- The can is the body of a 24 V brushed motor. It carries the magnets' flux and holds the two end castings in line.
- Datum: front end z = 0, motor axis. The end faces of the castings are 85 mm apart.
- Each casting has a spigot 57.95 across and 3 long. A 2 mm pin at radius 29.2 projects 3 mm into the can, at the same angle at both ends and 16° from the middle of one magnet.
- Two ferrite arcs, outer radius 27.95, 120° wide, from z = 23.4 to 78.4, are bonded inside after sliding in from an end. Flux is 0.79 mWb per pole.
- Two M4 screws at radius 25.5 pass through the gaps between the magnets and clamp the can endwise.
- Outside diameter at most 66. Dusty, unheated garage.
- 50,000 a year.

Flux sets the wall. Half of 0.79 mWb passes through each side, over some 68 mm of length. In 3.5 mm of steel that is 1.66 T, while 2.5 mm would need 2.3 T and saturate. So the can is 63 mm outside and 56 mm inside, in S235.

It is turned and bored from tube, because the spigot seats and the magnet bore must share one axis, and a tube is already open at both ends. Each end has a 58 mm seat, 4 mm deep, so the 3 mm spigot never bottoms and the end faces take the clamping. A 2.5 mm long cone joins seat and bore and leads the magnets in.

A groove 2.2 mm wide and 3.5 mm long at each end takes the pin with 0.2 mm of play. It leaves 1.2 mm of wall outside it. The outside is painted.

The part in build123d (millimetres):

```python
"""Can."""

from build123d import *

CAN_D, CAN_L, CAN_EDGE = 63, 85, 0.2
CAN_BORE = 56  # the wall of 3.5 carries the magnets' flux at under 1.7 T
CAN_SEAT_D, CAN_SEAT_L, CAN_CONE_L = 58, 4, 2.5  # a seat for the spigot at each end, and a cone that leads the magnets in
LEAD_IN = 0.5
PIN_D = 2
PIN_R = 29.2
PIN_PLAY = 0.2
PIN_GROOVE_L = 3.5


def half_section(points, rounds=()):
    """A profile of (radius, z) points to revolve about z; rounds: (index of a corner, radius)."""
    with BuildSketch(Plane.XZ) as section:
        with BuildLine():
            Polyline(points, close=True)
        make_face()
        for index, radius in rounds:
            fillet(section.vertices().sort_by_distance(points[index])[0], radius)
    return section.sketch


with BuildPart() as part:
    r, seat = CAN_D / 2, CAN_SEAT_D / 2
    end = [(CAN_BORE / 2, CAN_SEAT_L + CAN_CONE_L), (seat, CAN_SEAT_L), (seat, LEAD_IN), (seat + LEAD_IN, 0), (r - CAN_EDGE, 0), (r, CAN_EDGE)]
    revolve(half_section(end + [(x, CAN_L - z) for x, z in end[::-1]]), Axis.Z)
    # grooves for the two spring pins, on +x
    with BuildSketch(Plane.XY, Plane.XY.offset(CAN_L - PIN_GROOVE_L)):
        SlotCenterPoint((PIN_R - PIN_D, 0), (PIN_R, 0), PIN_D + PIN_PLAY)
    extrude(amount=PIN_GROOVE_L, mode=Mode.SUBTRACT)

result = part.part
```
